Design the shaft of a 2 kW underwater motor pod that drives a boat's propeller directly. Distances run aft from the front of the motor housing, in mm.

- Bearing 6204 (bore 20) at 10 to 24 takes 600 N ahead.
- Rotor hub, bore 25, at 40 to 137, shrunk on from the front.
- Bearing 6205 (bore 25) at 146 to 161 takes 350 N astern. It goes on from aft and must come off with a puller; its inner ring is about 34 across.
- Two lip seals for a 20 mm shaft at 209 to 223; salt water behind them.
- A 3 mm washer at 228, then the propeller: bore 16.3, 231 to 285, driven by a 5 mm cross pin at 238. Washer and M12 nut behind.
- Torque 15 N·m, peak 25 N·m; side force 160 N at the propeller; 1,300 rpm.

Salt water reaches the aft end, so the shaft is 316 stainless, turned from each end. The bearing journals and the seals' track are ground afterwards. The track should also be hard-chromed, since 316 alone is soft under a lip.

The diameters step so that everything goes on from its own end. A 24 mm shoulder behind the front journal pushes on the 6204 ahead. A collar of 31 mm, from 137 to 146, stops the rotor hub on one side and passes astern thrust to the 6205 on the other. It is smaller than that bearing's inner ring, so a puller can grip behind it. The 25 mm bearing passes clear over the 20 mm track.

The hub's seat is 25.05 mm, for the shrink fit. The tail is 16 mm. At peak torque the pin sees 25,000 / 16 = 1.56 kN on each side, or 80 MPa. The side force bends the track, where it leaves the rear bearing, by 160 × 97 = 15.5 N·m, which is 20 MPa.

The model, in build123d:

```python
"""Propeller shaft. The rear bearing passes clear over the seals' track, and the collar leaves room behind it for a puller; the end has a thread M12.

Journals and track are ground."""

from collections import namedtuple
from build123d import *

STATOR_S = 42
STATOR_L = 90
FRONT_BEARING_S = 10
REAR_BEARING_S = 146
PROP_S = 231
PROP_HUB = 54
SHAFT_END = 307
SHAFT_COLLAR_D = 31
THRUST_WASHER = 3
DRIVE_PIN_S = 238
COARSE = {3: 0.5, 4: 0.7, 5: 0.8, 6: 1, 8: 1.25, 10: 1.5, 12: 1.75, 16: 1.5, 20: 1.5, 22: 1.5, 25: 1.5, 32: 1.5, 40: 1.5}  # thread pitches; fine from M16 on
BEARINGS = {"684": (4, 9, 4), "688": (8, 16, 5), "6902": (15, 28, 7), "6804": (20, 32, 7), "6204": (20, 47, 14), "6205": (25, 52, 15)}
UP = (Align.CENTER, Align.CENTER, Align.MIN)
DOWN = (Align.CENTER, Align.CENTER, Align.MAX)
X = Vector(1, 0, 0)
Z = Vector(0, 0, 1)


def at(point, z=Z, x=None):
    """A place: its origin, and where its z and x axes point."""
    return Location(Plane(Vector(point), x_dir=x, z_dir=z))


def outline(*corners, plane=Plane.XY):
    """A polygon; a third number rounds that corner."""
    with BuildSketch(plane) as sketch:
        Polygon(*[c[:2] for c in corners], align=None)
        for u, v, radius in (c for c in corners if len(c) > 2):
            fillet(sketch.vertices().sort_by_distance((u, v, 0))[0], radius)
    return sketch.sketch


def half_section(*corners):
    """Radius and height of a round piece, ready to revolve about z."""
    return outline(*corners, plane=Plane.XZ)


def post(d, height, *places, mode=Mode.ADD):
    """A cylinder at each place, up from it, or down if the height is negative."""
    with Locations(*places or [(0, 0, 0)]):
        Cylinder(d / 2, abs(height), align=UP if height > 0 else DOWN, mode=mode)


def pocket(d, height, *places):
    post(d, height, *places, mode=Mode.SUBTRACT)


Bore = namedtuple("Bore", "mouth d depth tap sink", defaults=(None, 0))


def drill(bores):
    for d, depth, tap, sink in dict.fromkeys(bore[1:] for bore in bores):
        mouths = [bore.mouth for bore in bores if bore[1:] == (d, depth, tap, sink)]
        pocket(d, -depth - 2, *[mouth * Location((0, 0, 2), (0, 0, 20)) for mouth in mouths])
        if tap == "blind":
            pocket(d - COARSE[d], -depth - 3 * COARSE[d], *mouths)
        if sink:
            with Locations(*[mouth * Pos(0, 0, 1) for mouth in mouths]):
                Cone(1, sink / 2 + 1, sink / 2, align=DOWN, mode=Mode.SUBTRACT)


JOURNAL_R, REAR_JOURNAL_R = 10.005, 12.505  # k6, for bearings of bore 20 and 25
THREAD_S, TRACK_S, SHAFT_COLLAR_S = PROP_S + PROP_HUB - 1, REAR_BEARING_S + BEARINGS["6205"][2], STATOR_S + STATOR_L + 5
SHAFT_BORES = [Bore(at((8, 0, DRIVE_PIN_S), X), 5, 16)]
GROUND = [(2 * JOURNAL_R, FRONT_BEARING_S, FRONT_BEARING_S + BEARINGS["6204"][2]), (2 * REAR_JOURNAL_R, REAR_BEARING_S, TRACK_S), (20, TRACK_S, PROP_S - THRUST_WASHER)]  # diameter, from, to
stock = 0

r, rear, track, front, shoulder = JOURNAL_R + stock, REAR_JOURNAL_R + stock, 10 + stock, GROUND[0][2], GROUND[2][2]
steps = [(JOURNAL_R - 0.8, FRONT_BEARING_S), (r, FRONT_BEARING_S + 0.8 + stock), (r, front), (12, front), (12.525, front + 1), (12.525, SHAFT_COLLAR_S)]
steps += [(SHAFT_COLLAR_D / 2, SHAFT_COLLAR_S), (SHAFT_COLLAR_D / 2, REAR_BEARING_S), (rear, REAR_BEARING_S), (rear, TRACK_S - 0.8 - stock), (REAR_JOURNAL_R - 0.8, TRACK_S)]
steps += [(track, TRACK_S), (track, shoulder - 2 - 4 * stock), (9.5, shoulder), (8, shoulder), (8, THREAD_S), (4.7, THREAD_S), (4.7, THREAD_S + 3), (6, THREAD_S + 3), (6, SHAFT_END - 1.2), (4.8, SHAFT_END)]
with BuildPart() as shaft:
    revolve(half_section((0, FRONT_BEARING_S), *steps, (0, SHAFT_END)))
    drill(SHAFT_BORES)

result = shaft.part
```
